One side of a wedge-shaped air bellows needs a flexible, airtight wall from the hinge line to a point 148 mm away, between a partition and a board that stand 14.7 mm apart at the hinge and 21.2 mm at the far end when shut. The board opens by 20 degrees, which takes the far gap to 72 mm; the wall is fixed to both wooden faces from outside, must stay between 135 and 180 mm from the bellows' centre line, and is lapped by 10 mm of another skin at each end. Pressure is normally up to 0.8 kPa, stiffeners 1 mm thick are added inside the panels, and 2,400 walls are made a year.

Goatskin 0.5 mm thick folds easily and holds air. It is stretched damp over a former, dried and trimmed. Each panel steps steadily from one wooden face to the other, so the wall lifts off the former in one direction.

Four panels make two outward pleats. Their depth grows with the gap, so the wall packs flat along its whole length. At the far end there is about 100 mm of skin from board to board against the 72 mm needed, so the leather never becomes the stop.

Both flanges turn outward to 171 mm from the centre line, where they can be rubbed down after the board is in place. Folds have a 0.6 mm inside radius, so the skin is not creased sharp. The ends are left plain and square for the lapping skins.

The model, in FreeCAD:

```python
"""Bellows side wall."""

import math
import FreeCAD as App
import Part
from FreeCAD import Vector

TILT = 2.5  # a shut board stands further out at its free edge
HINGE_GAP = 14.7
SKIN_T = 0.5
FOLD_R = 0.6
BELLOWS_X, BELLOWS_Y, GUSSET = 171, -196, 48
PLEAT, FOLD_LEVEL = 1.8, 0.4  # depth of a pleat over the gap; height of its outer folds over half the gap


def gap(y):
    """The room between partition and shut board, at y from the hinge line."""
    return HINGE_GAP - 2 * y * math.tan(math.radians(TILT / 2))


def room(y):
    return gap(y) - SKIN_T


def pleats(outer, inner):
    """The zigzag from partition to board. Its free folds point outward, so that the skin lapping its far end slackens as it opens;
    so do its flanges, which are rubbed down from outside."""
    levels = (-1, -1, -FOLD_LEVEL, 0, FOLD_LEVEL, 1, 1)
    return [Vector(x, y, level * room(y) / 2) for (x, y), level in zip([outer, inner] * 4, levels)]


def across_side(y):
    return pleats((BELLOWS_X, y), (BELLOWS_X - PLEAT * room(y), y))


SIDE_Y = BELLOWS_Y + GUSSET
AT_HINGE = across_side(0)
AT_SIDE = across_side(SIDE_Y)


def left_of(direction):
    return Vector(-direction.z, 0, direction.x)


def fold_line(zigzag, lift):
    """Points of the folded line that lies lift to the left of the skin's middle: its start, three for each fold, its end."""
    runs = [(b - a).normalize() for a, b in zip(zigzag, zigzag[1:])]
    radius = FOLD_R + SKIN_T / 2
    points = [zigzag[0] + left_of(runs[0]) * lift]
    for corner, u, v in zip(zigzag[1:-1], runs, runs[1:]):
        turn = 1 if left_of(u).dot(v) > 0 else -1
        inward = (v - u).normalize()
        center = corner + inward * (2 * radius / (u + v).Length)
        r = radius - turn * lift
        points += [
            center - left_of(u) * (turn * r),
            center - inward * r,
            center - left_of(v) * (turn * r),
        ]
    points.append(zigzag[-1] + left_of(runs[-1]) * lift)
    return points


def skin(zigzag):
    """The outline of the folded skin in the plane across it."""
    left = fold_line(zigzag, SKIN_T / 2)
    right = fold_line(zigzag, -SKIN_T / 2)[::-1]
    edges = []
    for line, following in ((left, right), (right, left)):
        start = line[0]
        for i in range(1, len(line) - 1, 3):
            edges.append(Part.makeLine(start, line[i]))
            edges.append(Part.Arc(line[i], line[i + 1], line[i + 2]).toShape())
            start = line[i + 2]
        edges.append(Part.makeLine(start, line[-1]))
        edges.append(Part.makeLine(line[-1], following[0]))
    return Part.Wire(edges)


def pleated(*ends):
    return Part.makeLoft([skin(zigzag) for zigzag in ends], True, True)


result = pleated(AT_HINGE, AT_SIDE)
Part.show(result)
```
